- The left leaf of a pair of flush outdoor cabinet doors. It has no latch: the right leaf traps it. 400 a year.
- Datum: left jamb x = 0, cabinet face y = 0, rearward positive, ground z = 0.
- Opening: sill z = 109, header z = 1395. The right leaf's edge is at x = 784.5. A stop face at y = 28 carries 3 mm rubber pads.
- Three hinges lie on the outside at z = 194, 752 and 1310. Each has two M6 carriage bolts at x = 18, 31 mm apart. Their 6 mm square necks are 4 mm long, and the hinge leaf is 2.5 mm thick.
- A steel meeting strip, 1240 mm high, joins the free edge from y = 8 inward and laps behind the right leaf.
- A stay tab sits inside at x = 106.5, z = 134. Wind of 300 N at mid-door, 391 mm from the hinge, with the stay passing 55 mm from it, gives 300 × 391/55 = 2.1 kN there.
- Rain; tampering from the street.

The leaf must fill its half of the opening flush, stay flat and give nothing to undo from outside. I make it a shallow pan of 2.66 mm mild steel, laser cut and folded on all four sides. Its corners are welded, and it is powder coated with its fittings. Left open, the bend reliefs would be a notch 6.3 mm square at each corner of the front, with a clear way of 3.7 mm past the sides for rain or a wire. So they are welded full, over a copper backing bar, and ground flush before coating.

The pan is 778.5 × 1280 mm, which leaves 3 mm at the jamb, sill, header and right leaf. Its sides are 25 mm deep. With the 3 mm rubber pads they fill the 28 mm to the stop face, so the door's front lies level with the cabinet's. They also stiffen the sheet, and the free side gives the meeting strip 17 mm of overlap to be welded to.

The six hinge holes are 6.5 mm square. A bolt's neck passes the hinge leaf and reaches 1.5 mm into the door, so it can't turn, and only a smooth head shows outside.

The stay's 2.1 kN on the sheet is to be tested.

The model, in OpenSCAD:

```openscad
// Passive door. The origin is the middle of its front face: x = 392.25, y = 0, z = 752 from the brief's datum.
// POST_X, HINGE_X and DOOR_X are distances from the middle of the whole opening.

$fn = 96;
eps = 0.01;

T = 2.66;  // 12 gauge sheet, and its inside bend radius
BEND = 2 * T;  // outside bend radius
POST_X = 783;
SILL_Z = 109;
HEADER_Z = 1395;
DOOR_GAP = 3;
DOOR_D = 25;
DOOR_W = POST_X - 1.5 * DOOR_GAP;
DOOR_H = HEADER_Z - SILL_Z - 2 * DOOR_GAP;
DOOR_X = (DOOR_W + DOOR_GAP) / 2;
HINGE_X = POST_X - DOOR_GAP / 2;
HINGE_PITCH = 558;
HINGE_BOLT_X = 16.5;
HINGE_BOLTS = 31;
HINGE_HOLE = 6.5;
HINGE_ROWS = [for (k = [-1, 0, 1], s = [-1, 1]) k * HINGE_PITCH + s * HINGE_BOLTS / 2];

// A trough outline with its two bottom corners rounded about the bend centres.
module outline(half, r, top) {
    x = half - BEND;
    hull() {
        for (s = [-1, 1])
            translate([s * x, BEND]) circle(r);
        translate([-x - r, BEND]) square([2 * (x + r), top - BEND]);
    }
}

// The pan's outside or its hollow: what a trough across the door and one up it have in common.
module form(r, top) {
    intersection() {
        linear_extrude(2 * DOOR_H, center = true) outline(DOOR_W / 2, r, top);
        rotate([90, 0, 90])
            linear_extrude(2 * DOOR_W, center = true)
                rotate(-90) outline(DOOR_H / 2, r, top);
    }
}

// A pan with welded corners, hinged at that side.
// The blank's bend reliefs reach 1 past the bends; they are welded full and ground flush.
module door_pan(side) {
    hinge = side * (HINGE_X - HINGE_BOLT_X - DOOR_X);

    difference() {
        form(BEND, DOOR_D);
        form(T, DOOR_D + eps);
        for (z = HINGE_ROWS)
            translate([hinge, 0, z])
                cube([HINGE_HOLE, 4 * T, HINGE_HOLE], center = true);
    }
}

door_pan(-1);
```
